- Lets surplus coolant out of a chiller's tank to the rear when someone overfills it, and vents the tank at all times.
- Datum: the outer face of the tank's rear wall; rearward is positive.
- It passes, on one level axis, the 1 mm wall (hole 13.1 mm), a 2.5 mm pad on that wall (hole 13.2 mm), foam, and the cabinet's rear panel from 11.5 to 13 mm (hole 17 mm). The panel is fitted later, from behind. Wall and pad are stainless 304.
- Inside the tank it carries a stainless weld elbow, 13 mm outside with a 2 mm wall, which begins at -12 mm and turns up.
- What runs out must fall clear of the panel.
- Allow for a knock of 100 N on the outer end.
- Water-glycol, -10 to 25 °C. 2,000 a year.

A straight tube does this job: 13 mm outside, 9 mm bore, 45 mm long, turned from stainless 304. Diameter and 2 mm wall equal those of the elbow, so the two butt without a step and can be welded all round. The outside has no shoulder, so the tube slides in from the rear through pad and wall and is welded to both.

It ends at 33 mm, which is 20 mm behind the panel, so coolant drips clear of the paint. The last 4 mm taper to 11 mm and help to steer the panel's hole over the tube. In that hole it has 2 mm of play all round, so the cold tube doesn't touch the panel.

A knock of 100 N at the end acts 30.5 mm from the pad. The tube's section modulus is 166 mm³, so it sees 100 x 30.5 / 166 = 18 MPa. The pad is there to spare the thin wall.

CAD program (FreeCAD, mm):

```python
"""Overflow."""

import FreeCAD as App
import Part
from FreeCAD import Vector

WIDE_BORE = 9
STUB_D = 13
OVERFLOW_IN = 12


def turned(profile):
    """Revolves a closed profile of (radius, z) about z."""
    points = [Vector(r, 0, z) for r, z in profile]
    section = Part.Face(Part.makePolygon(points + points[:1]))
    return section.revolve(Vector(0, 0, 0), Vector(0, 0, 1), 360)


OVERFLOW = [(STUB_D / 2, -OVERFLOW_IN), (STUB_D / 2, 29), (5.5, 33)]
outline = OVERFLOW
bore = WIDE_BORE

fitting = turned([(bore / 2, outline[0][1]), *outline, (bore / 2, outline[-1][1])])

result = fitting
Part.show(result)
```
